- Output gear that turns a robot's gripper about its long axis, either way and without end.
- Datum: the rear face of the inner ring of the shaft's rear bearing (15 x 28 x 7 mm). Distances run backward, in mm.
- Shaft: hollow, 15 in diameter, ending at 18. It has a 3 mm key from 2 to 12, and a circlip whose front face lies at 15.55.
- Mating pinion: module 1, 28 teeth, hardened, face from 13 to 20.5, on a centre distance of 38.
- Room: a bore of 23 as far as 12, and 50.5 beyond that, up to another gear of 50 diameter that starts at 21.5 and turns separately.
- A thrust bearing of 16 diameter starts right behind the shaft's end and must stay clear.
- Torque: 9.7 N m, with peaks of 14 N m.
- 20 a year.

A centre distance of 38 mm with a 28-tooth pinion of module 1 leaves 48 teeth. At 14 N m the tooth force is 14 / 0.024 = 583 N on a face of 7.5 mm. That is a lot for module 1, so I use C45, harden the teeth after hobbing, and grind the bore last to remove the distortion.

The teeth lie behind the shaft's key, so a 21 mm hub reaches forward from them through the 23 mm bore. Its last half millimetre steps down to 19 mm, to touch only the bearing's inner ring.

The circlip and the shaft's end lie inside the width of the teeth. A recess of 25 mm diameter, 5 mm deep, in the rear face makes room for them and for the thrust bearing. Its floor stops 0.1 mm short of the clip, so the gear is held between clip and bearing.

CAD program (CadQuery, mm):

```python
"""Roll gear. z points forward, and the brief's datum lies at z = -72."""

import math
import cadquery as cq

KEYWAY = {2: (1.2, 1), 3: (1.8, 1.4), 4: (2.5, 1.8), 5: (3, 2.3), 6: (3.5, 2.8)}  # DIN 6885, by the key's width: depth in shaft, in hub; the hollow shaft takes a small key
BACKLASH, KEY_PLAY, LEAD_IN = 0.08, 0.05, 0.5
SPIGOT_L = 12
PINION_FACE = 7.5
WRIST_HALF = 36
ROLL_TEETH = 48
ROLL_SHAFT_D = 15
ROLL_SHAFT_END = -90


def sin(degrees):
    return math.sin(math.radians(degrees))


def cos(degrees):
    return math.cos(math.radians(degrees))


def polar(r, degrees, centre=(0, 0)):
    return centre[0] + r * cos(degrees), centre[1] + r * sin(degrees)


def rod(d, z0, z1):
    return cq.Workplane("XY", origin=(0, 0, z0)).circle(d / 2).extrude(z1 - z0)


def tooth_half(m, count, r, backlash=BACKLASH):
    """Half the angle that an involute tooth of 20 degrees takes up at a radius."""
    pitch = m * count / 2
    involute = lambda r: math.tan(math.acos(pitch * cos(20) / r)) - math.acos(pitch * cos(20) / r)
    return math.degrees((math.pi * m - 2 * backlash) / (4 * pitch) + involute(pitch) - involute(r))


def teeth(m, count, z=0):
    """A gear's outline, with a tooth on +x."""
    pitch = m * count / 2
    base, tip, root = pitch * cos(20), pitch + m, pitch - 1.25 * m
    half = lambda r: tooth_half(m, count, r)
    low = max(base, root + 0.35 * m)
    flank = [(r, half(r)) for r in (low, 0.55 * low + 0.45 * tip, tip)]
    foot = half(low) + math.degrees(0.24 * m / root)
    profile = cq.Workplane("XY", origin=(0, 0, z)).moveTo(*polar(root, -foot))
    for k in range(count):
        spot = lambda r, angle: polar(r, angle + k * 360 / count)
        up, down = [spot(r, -a) for r, a in flank], [spot(r, a) for r, a in flank[::-1]]
        profile = (
            profile.lineTo(*up[0])
            .threePointArc(up[1], up[2])
            .threePointArc(spot(tip, 0), down[0])
            .threePointArc(down[1], down[2])
            .lineTo(*spot(root, foot))
            .threePointArc(spot(root, 180 / count), spot(root, 360 / count - foot))
        )
    return profile.close()


ROLL_TEETH_Z = -2 * WRIST_HALF - SPIGOT_L - 1 - PINION_FACE
ROLL_CLIP_Z = ROLL_SHAFT_END + 1.5

gear = (
    teeth(1, ROLL_TEETH, ROLL_TEETH_Z)
    .extrude(PINION_FACE)
    .union(rod(21, ROLL_TEETH_Z, -2 * WRIST_HALF - 0.5))
    .union(rod(19, ROLL_TEETH_Z, -2 * WRIST_HALF))
    .cut(rod(ROLL_SHAFT_D, ROLL_TEETH_Z, -2 * WRIST_HALF))
)
gear = gear.faces(">Z").edges(cq.selectors.RadiusNthSelector(0)).chamfer(LEAD_IN)

keyway = cq.Workplane("XY", origin=(0, 0, ROLL_TEETH_Z)).box(
    ROLL_SHAFT_D / 2 + KEYWAY[3][1],
    3 + KEY_PLAY,
    -2 * WRIST_HALF - ROLL_TEETH_Z,
    centered=(False, True, False),
)
gear = gear.cut(keyway).cut(rod(25, ROLL_TEETH_Z, ROLL_CLIP_Z + 1.05))

result = gear
```
